Two upright plates carry the front axle of a glazing robot ahead of its chassis. Take the front wall's face and the ground as datum. The axle runs in a 65 mm round housing, 239 mm ahead and 205 up, which puts 6.9 kN upward on each plate. A side-shift cylinder is bolted to the right plate only, 239 ahead and 300 up: its 20 mm rod passes through, its four M8 screws stand on a 50 mm square, and it pushes sideways with up to 16 kN. A bumper joins both plates 350 ahead, from 160 to 350 up. The front wall offers a joint up to 440. A sheet hood is fixed by an M5 screw 26 ahead and 378 up, and slopes from 473 high at 169 ahead to 360 high at 357 ahead. We need 80 plates a year, for outdoor use.

Each plate is a short bracket with the axle load near its front. At the wall the moment is 6.9 kN × 239 mm = 1.65 kN m. I use the full height there, 160 to 440 mm, and step down to 350 mm under the sloping hood. In 12 mm S355 that gives only 11 MPa, so the thickness serves the cylinder's sideways push. The axle and the bumper keep the two plates parallel, so each bends in an S between wall and axle. If they share the push evenly, each has 8 kN × 239 mm / 2 = 0.96 kN m at the wall, which is 142 MPa in a section of 280 × 12 mm, against a yield of 355 MPa. If the right plate takes it all, it is 284 MPa. Just behind the axle's housing the plate is only 190 mm high. That is 87 mm from the middle of the S, so 8 kN × 87 mm = 0.70 kN m gives 153 MPa there, or 305 MPa in the right plate alone. A plate of 8 mm would have 320 and 640 MPa at the wall, and 343 and 687 MPa behind the housing: almost twice the yield if the right plate takes it all. The 4 mm more lie outside, so I ask the designers of bumper, hood and cover to make bumper, hood and the cover's cut-out 8 mm wider, and the cylinder's designer for M8 screws 25 mm long instead of 20. The proof test has to confirm the sideways push.

The outline and all holes but the hood's are laser-cut. The housing's hole is 65.3 mm, enough to slip it in and weld round it. The rod has a 26 mm hole, 3 mm clear all round, and the M8 screws have 9 mm holes. The hood's hole has a 4.2 mm pilot, too small to laser-cut in 12 mm plate, so it is drilled, and tapped M5 after welding.

Only the right plate needs the cylinder's holes, but both get them: one cutting file then serves either side. The step's corners have 20 mm radii.

The part in build123d (millimetres):

```python
"""Nose plate. X runs forward and Y up from the ground; the front wall's face is at x = -214."""

import math
from build123d import *

CLEAR = {3: 3.4, 4: 4.5, 5: 5.5, 6: 6.6, 8: 9, 10: 11, 12: 13.5, 16: 17.5, 20: 22}
BODY_FRONT = -214
FRONT_WALL_TOP = 440
COVER_SCREW = 5
NOSE_T = 12  # for the side-shift cylinder's push
NOSE_FRONT = 136
NOSE_BOTTOM = 160
NOSE_TOP = 350
NOSE_STEP = (-60, -175)
HOOD_SIDE_SCREW = (-188, 378)
WHEEL_D = 410
AXLE_X = 25
AXLE_Z = WHEEL_D / 2
AXLE_HOUSING_OD = 65
SHIFT_Z = 300
SHIFT_SCREWS = 50
AXLE_AT, SHIFT_AT = (AXLE_X, AXLE_Z), (AXLE_X, SHIFT_Z)
SIDES = (-1, 1)


def sin(degrees):
    return math.sin(math.radians(degrees))


def cos(degrees):
    return math.cos(math.radians(degrees))


def polar(r, degrees, centre=(0, 0)):
    return centre[0] + r * cos(degrees), centre[1] + r * sin(degrees)


def bearing_to(a, b):
    return math.degrees(math.atan2(b[1] - a[1], b[0] - a[0]))


def band(circles):
    """The face inside a band laid anticlockwise round circles; r = 0 is a sharp corner, r < 0 a hollow one."""
    runs = []
    for (x0, y0, r0), (x1, y1, r1) in zip(circles, circles[1:] + circles[:1]):
        out = bearing_to((x0, y0), (x1, y1)) - math.degrees(math.acos((r0 - r1) / math.dist((x0, y0), (x1, y1))))
        runs.append((out, polar(r0, out, (x0, y0)), polar(r1, out, (x1, y1))))
    edges = []
    for (x, y, r), (came, _, arrive), (goes, leave, end) in zip(circles, runs[-1:] + runs[:-1], runs):
        if r:
            middle = came + (goes - came) % 360 / 2 if r > 0 else came - (came - goes) % 360 / 2
            edges.append(Edge.make_three_point_arc(arrive, polar(r, middle, (x, y)), leave))
        edges.append(Edge.make_line(leave, end))
    return Face(Wire(edges))


def outline(corners):
    """The face inside corners that are listed anticlockwise."""
    circles = []
    for before, (x, y, *fillet_r), after in zip(corners[-1:] + corners[:-1], corners, corners[1:] + corners[:1]):
        came = bearing_to(before, (x, y))
        turn = (bearing_to((x, y), after) - came + 180) % 360 - 180
        r = math.copysign(fillet_r[0], turn) if fillet_r else 0
        circles.append((*polar(r / cos(turn / 2), came + turn / 2 + 90, (x, y)), r))
    return band(circles)


def holes(d, *centres):
    """Round holes in the sketch that is being drawn."""
    with Locations(*centres):
        Circle(d / 2, mode=Mode.SUBTRACT)


with BuildPart() as plate:
    with BuildSketch():
        add(outline([(BODY_FRONT, NOSE_BOTTOM), (NOSE_FRONT, NOSE_BOTTOM), (NOSE_FRONT, NOSE_TOP), (NOSE_STEP[0], NOSE_TOP, 20), (NOSE_STEP[1], FRONT_WALL_TOP, 20), (BODY_FRONT, FRONT_WALL_TOP)]))
        holes(AXLE_HOUSING_OD + 0.3, AXLE_AT)
        holes(26, SHIFT_AT)
        holes(CLEAR[8], *[(AXLE_X + s * SHIFT_SCREWS / 2, SHIFT_Z + t * SHIFT_SCREWS / 2) for s in SIDES for t in SIDES])
        holes(COVER_SCREW, HOOD_SIDE_SCREW)  # drilled and tapped, not laser-cut
    extrude(amount=NOSE_T)

result = plate.part
```
